Two toothed pulleys in a robot's arm run on upright shafts, and each has one open end where its belt could slip off. One loose part, the same for both, must close that end.
- Pulleys: 37.1 mm across on a 14 mm shaft, and 38.6 mm across on a 19 mm shaft. Both bores are open at this end, and the shaft stops 0.5 mm short of it.
- The belts' backs stand 1.5 mm outside the pulleys' teeth.
- An M5 screw in the shaft's end, with a hardened washer 20 mm across, presses this part and the pulley home with about 6 kN.
- The first pulley is lowered through an opening 50 mm wide with this part on it.
- Edges must not cut the belt.
- 1,000 a year.

One disc fits both pulleys if it is sized for the larger. At 45.6 mm across it stands 2 mm beyond the belt's back on the 38.6 mm pulley and 2.8 mm on the other, and it still passes the 50 mm opening.

The clamping force goes through the disc from the hardened washer to the pulley's end face, so the disc itself can be thin: 1.5 mm DC01 sheet. The hole is 5.5 mm, a plain clearance for the M5 screw.

Laser cutting makes the outline and the hole in one pass. The discs are then tumbled, which takes off the burr that would wear the belt, and zinc plated.

The model, in build123d:

```python
"""Small rim."""

import math
from collections import namedtuple
from build123d import *

CLEAR = {2.5: 2.9, 3: 3.4, 4: 4.5, 5: 5.5, 6: 6.6, 8: 9, 10: 11, 14: 15.5}
BELT_PITCH = 5
PITCH_LINE = 0.57
Stage = namedtuple("Stage", "length width small large height")
ROLL_SECOND = Stage(540, 15, 25, 80, 62)
RIM_T = 1.5
RIM_OVER = 7
END_SCREW = 5


def pitch_radius(teeth):
    return teeth * BELT_PITCH / (2 * math.pi)


def pulley_d(teeth):
    return 2 * (pitch_radius(teeth) - PITCH_LINE)


CUT = Mode.SUBTRACT
teeth = ROLL_SECOND.small

with BuildPart() as washer:
    with BuildSketch():
        Circle((pulley_d(teeth) + RIM_OVER) / 2)
        Circle(CLEAR[END_SCREW] / 2, mode=CUT)
    extrude(amount=RIM_T)

result = washer.part
```
